A belt-driven clutch pulley hangs on one end of this shaft, and inside a gearbox the shaft turns a sliding pinion; 300 a year. Take the inner face of the pulley-side bearing as zero, inward positive. That roller bearing, 35 mm bore, lies at -36 to 0, a 35 mm lip seal at -50 to -40, and a ball bearing of 35 mm bore at 194 to 208. The pinion has a 36 mm hexagon bore and slides between 22 and 108. The clutch hub has a 27 mm hexagon bore from -231 to -129 and is held by an M12 end screw; its 35 mm release sleeve slides between -127 and -64. The belt pulls 2.5 kN at -202, the clutch slips at 250 N m, and speed is 1,100 r/min. The shaft goes in from the ball-bearing side.

Bending governs. The belt pulls 184 mm outside the roller bearing's centre: 2.5 × 184 = 460 N m, or 109 MPa on 35 mm, reversing every turn. The clutch's 250 N m gives only about 68 MPa in the 27 mm hexagon. I choose 42CrMo4, quenched and tempered, turned, milled and ground.

Because the shaft enters from the far side, every step toward the pulley is smaller than the last: 42, 35, 34.9 and 32 mm. The 42 mm part carries the 36 mm hexagon, whose corners measure 41.6, so its end remains a shoulder for each bearing. The hexagon runs the full 194 mm between the bearings and covers the pinion's travel.

One ground seat 50 mm long serves both the roller bearing and the seal. Outside it the shaft is 34.9 mm, which lets the release sleeve slide. A tapped M12 hole in the outer end holds the clutch.

The model, in build123d:

```python
"""Tool input shaft. It lies along z from its clutch end, and z rises inward; the brief's zero is at z = 230.7."""

import math
from build123d import *

def polar(r, angle, centre=(0, 0)):
    return (centre[0] + r * math.cos(math.radians(angle)), centre[1] + r * math.sin(math.radians(angle)))


def heading(a, b):
    return math.degrees(math.atan2(b[1] - a[1], b[0] - a[0]))


def ring_of(r, count, first=0):
    return [polar(r, first + 360 * k / count) for k in range(count)]


CORE = {3: 2.5, 4: 3.3, 5: 4.2, 6: 5, 8: 6.8, 10: 8.5, 12: 10.2, 16: 14}
K5 = 0.01
TOOL_HEX = 36
TOOL_CLUTCH_HEX = 27
TOOL_INPUT = ([(32, 101.7), (34.9, 79), (35 + K5, 50), (42, 193.8), (35 + K5, 14)], [(12, 24), (CORE[12], 6), (0, 408.5)])


def course(a, b):
    """Heading of the line that touches circles a and b, each (x, y, r), with both on its left."""
    return heading(a, b) + math.degrees(math.asin((a[2] - b[2]) / math.dist(a[:2], b[:2])))


def lap(circles, inset=0, closed=True):
    """Lines and arcs drawn anticlockwise round the circles; a negative radius turns the other way."""
    ring = [(x, y, r - inset) for x, y, r in circles]
    pairs = list(zip(ring, ring[1:] + ring[:closed]))
    ways, edges = [course(a, b) - 90 for a, b in pairs], []
    for k, (a, b) in enumerate(pairs):
        edges.append(Edge.make_line(polar(a[2], ways[k], a), polar(b[2], ways[k], b)))
        if b[2] and (closed or k + 1 < len(pairs)):
            sweep = (ways[(k + 1) % len(ways)] - ways[k]) % math.copysign(360, b[2])
            edges.append(Edge.make_three_point_arc(*(polar(b[2], ways[k] + sweep * f, b) for f in (0, 0.5, 1))))
    return edges


def corners(points, closed=True):
    """The circles that round the corners (x, y) or (x, y, radius) of a polyline."""
    circles = []
    for k, here in enumerate(points):
        if len(here) < 3 or not closed and k in (0, len(points) - 1):
            circles.append((*here[:2], 0))
            continue
        way = heading(points[k - 1], here)
        turn = (heading(here, points[(k + 1) % len(points)]) - way + 180) % 360 - 180
        r = math.copysign(here[2], turn)
        circles.append((*polar(r / math.cos(math.radians(turn / 2)), way + 90 + turn / 2, here), r))
    return circles


def hull(circles, inset=0):
    return Face(Wire(lap(circles, inset)))


def outline(points, inset=0):
    return hull(corners(points), inset)


def hexagon(flats):
    return outline(ring_of(flats / math.sqrt(3), 6))


def lathe_line(steps, way=1, edge=0.5):
    """(radius, z) corners of an outside (way 1) or a bore (way -1); each edge that leads from an end is chamfered."""
    points, z = [], 0
    for k, step in enumerate(steps):
        r0, r1, length = step[0] / 2, step[-2] / 2, step[-1]
        leads = lambda r, others: r0 == r1 > 0 and length > 2 * edge and all(way * (r - d / 2) > edge + 0.05 for s in others for d in s[:-1])
        ramp = lambda r, others, end: bool(others) and 0 < way * (others[0][end] / 2 - r) <= 0.55  # up to a slightly larger step
        points += [(r0 - way * edge, z), (r0, z + edge)] if leads(r0, steps[:k]) else [(r0, z + ramp(r0, steps[:k][::-1], -2))]
        z = round(z + length, 6)
        points += [(r1, z - edge), (r1 - way * edge, z)] if leads(r1, steps[k + 1:]) else [(r1, z - ramp(r1, steps[k + 1:], 0))]
    return [p for k, p in enumerate(points) if k == 0 or math.dist(p, points[k - 1]) > 1e-6]


def pad(face, z0, z1, on=Plane.XY, mode=Mode.ADD):
    faces = face if isinstance(face, list) else [face]
    extrude([on.offset(z0) * f for f in faces], amount=z1 - z0, dir=on.z_dir, mode=mode)


def pocket(face, z0, z1, on=Plane.XY):
    pad(face, z0, z1, on, Mode.SUBTRACT)


def turned(outside, bore=(), at=Location(), edge=0.5, mode=Mode.ADD):
    line = lathe_line(outside, 1, edge)
    inside = lathe_line(bore, -1, edge) if bore else [(0, 0), (0, line[-1][1])]
    section = Face(Wire.make_polygon([(r, 0, z) for r, z in line + inside[::-1]]))
    revolve(at * section, Axis.Z.located(at), mode=mode)


def hex_flats(flats, z0, z1):
    pocket(Face(Wire.make_circle(flats), [hexagon(flats).outer_wire()]), z0, z1)


TOOL_INPUT_FLATS = [(TOOL_CLUTCH_HEX, 0, 101.7), (TOOL_HEX, 230.7, 424.5)]
sizes = TOOL_INPUT
flats = TOOL_INPUT_FLATS

with BuildPart() as p:
    turned(*sizes)
    for zone in flats:
        hex_flats(*zone)

result = p.part
```
